At each pivot of a drone's tilting rotors, something must hold a ball bearing's inner ring on its pin and keep grit off; 600 a year. Taking the bearing's outer face as zero, the inner ring is 5 mm inside and 6.8 mm outside, the standing outer ring starts at 6.9 mm and has an 11.6 mm flange flush with zero, and the pin ends 0.2 mm below with an M3 thread on its axis. The inner ring's far face, 4 mm below zero, lies on a 6.4 mm collar of the pin. The pin swings through 105° at 90° a second, and side knocks load the joint with about 10 N along the axis.

The cap turns with the pin while the outer ring stands still, so it may touch the inner ring only. A boss of 6.4 mm diameter and 0.4 mm height does that. It ends inside the ring's 6.8 mm edge, and because the pin stops 0.2 mm short, the screw clamps the ring and not the pin.

Above the boss a 14 mm disc, 2 mm thick, covers the 11.6 mm flange and stays 0.4 mm clear of it. That narrow gap keeps coarse grit away without rubbing.

The M3 screw is countersunk to 6.8 mm, so its head is flush and nothing catches. At 10 N strength is no issue, and light aluminium will do. The cap is turned, countersunk and parted from bar; the parting blade also cuts the boss on its back, so it never has to be turned round.

The part in build123d (millimetres):

```python
"""Pivot cap. Its boss clamps the bearing's inner ring on the pin."""

from build123d import *

CLEAR = {2: 2.2, 2.2: 2.4, 3: 3.4, 4: 4.5}  # clearance holes
LEAD_IN = 0.3
COLLAR_D = 6.4
PIVOT_CAP = (14, 2.4, 0.4)
COUNTERSINK = 6.8  # for ISO 10642 M3

d, high, boss = PIVOT_CAP
with BuildPart() as part:
    Cylinder(COLLAR_D / 2, boss, align=(Align.CENTER, Align.CENTER, Align.MIN))
    with BuildSketch(Plane.XY.offset(boss)):
        Circle(d / 2)
    extrude(amount=high - boss)
    chamfer(part.edges().group_by(Axis.Z)[-1], LEAD_IN)
    with Locations((0, 0, high)):
        CounterSinkHole(CLEAR[3] / 2, COUNTERSINK / 2, high, 90)

result = part.part
```
